The fan of a robot vacuum sits in its removable bin, so its current crosses a joint each time the bin goes home. Two of these pieces are the bin's half. Datum: floor of a notch in the rim of the bin's front wall, at the wall's outer face.

- Notch 5.4 wide and 1.0 deep, with the bin's lid closing over it; wall 2.0 thick there, 2.1 some 7 lower.
- A round stud, 2.3 across and 0.4 proud, stands on the outer face 13.25 below the notch.
- A sprung contact on the robot presses head-on with 1 N, 7 below the notch.
- A fan lead is soldered on inside the wall, 3 to 6 below the notch.
- 0.6 A at up to 16.8 V, in dusty air, with daily removal.
- 120,000 a year.

The wall gives a rim to straddle and a stud to catch, so a bent strip can hold itself without a screw. Brass C260 conducts, solders and forms well; 3 µm of nickel keeps the touching face from tarnishing under a force of only 1 N.

The strip is 0.4 mm thick and 5 mm wide, an easy fit in the notch. It is bent into a hook with one long and one short leg, 2.1 mm apart inside. The long leg lies on the outer face and reaches about 16 mm down, past the point of contact. Its 2.4 mm hole snaps over the stud, which is as proud as the strip is thick and so ends flush. The short leg reaches about 7 mm down inside the wall and takes the soldered lead.

The bridge between the legs lies 0.45 mm above the notch's floor. At only 0.05 mm, the radii inside the bends would run into the wall's square edges, by 0.13 mm at the outer one, and hold the hole too high for the stud. At 0.45 mm the radii end 0.05 mm above those edges, and the bridge's top still lies 0.15 mm below the lid.

At this number the strip is blanked with its hole and bent on a multi-slide. Inside radii of 0.4 mm, one thickness, suit this brass.

CAD program (CadQuery, mm):

```python
"""Bin contact.

The origin is 0.25 above the notch's floor and 1.0 inside the wall's outer face; +y points out
of the bin and +z up. The middle of the bridge between the legs lies 0.4 above the origin, so that
the radii inside the bends clear the wall's edges.
"""

import cadquery as cq

BIN_CONTACT, BARB_DOWN = (0.4, 0.4, [(1.2, -16), (1.2, 0.4), (-1.3, 0.4), (-1.3, -7)]), 13.5


def bent(strip, width):
    """A strip bent into two legs and a bridge, centred on x = 0."""
    t, r, points = strip
    (y0, z0), (_, top), _, (y1, z1) = points
    h = t / 2
    return (
        cq.Workplane("YZ", origin=(-width / 2, 0, 0))
        .polyline([
            (y0 + h, z0), (y0 + h, top + h), (y1 - h, top + h), (y1 - h, z1),
            (y1 + h, z1), (y1 + h, top - h), (y0 - h, top - h), (y0 - h, z0),
        ])
        .close()
        .extrude(width)
        # inside of the bends, then outside
        .edges("|X").filter(lambda e: abs(e.Center().z - (top - h)) < 0.01).fillet(r)
        .faces(">Z").edges("|X").fillet(r + t)
    )


CONTACT_W = 5

barb_hole = cq.Workplane("XZ").center(0, -BARB_DOWN).circle(2.4 / 2).extrude(-3)
contact = bent(BIN_CONTACT, CONTACT_W).cut(barb_hole)

result = contact
```
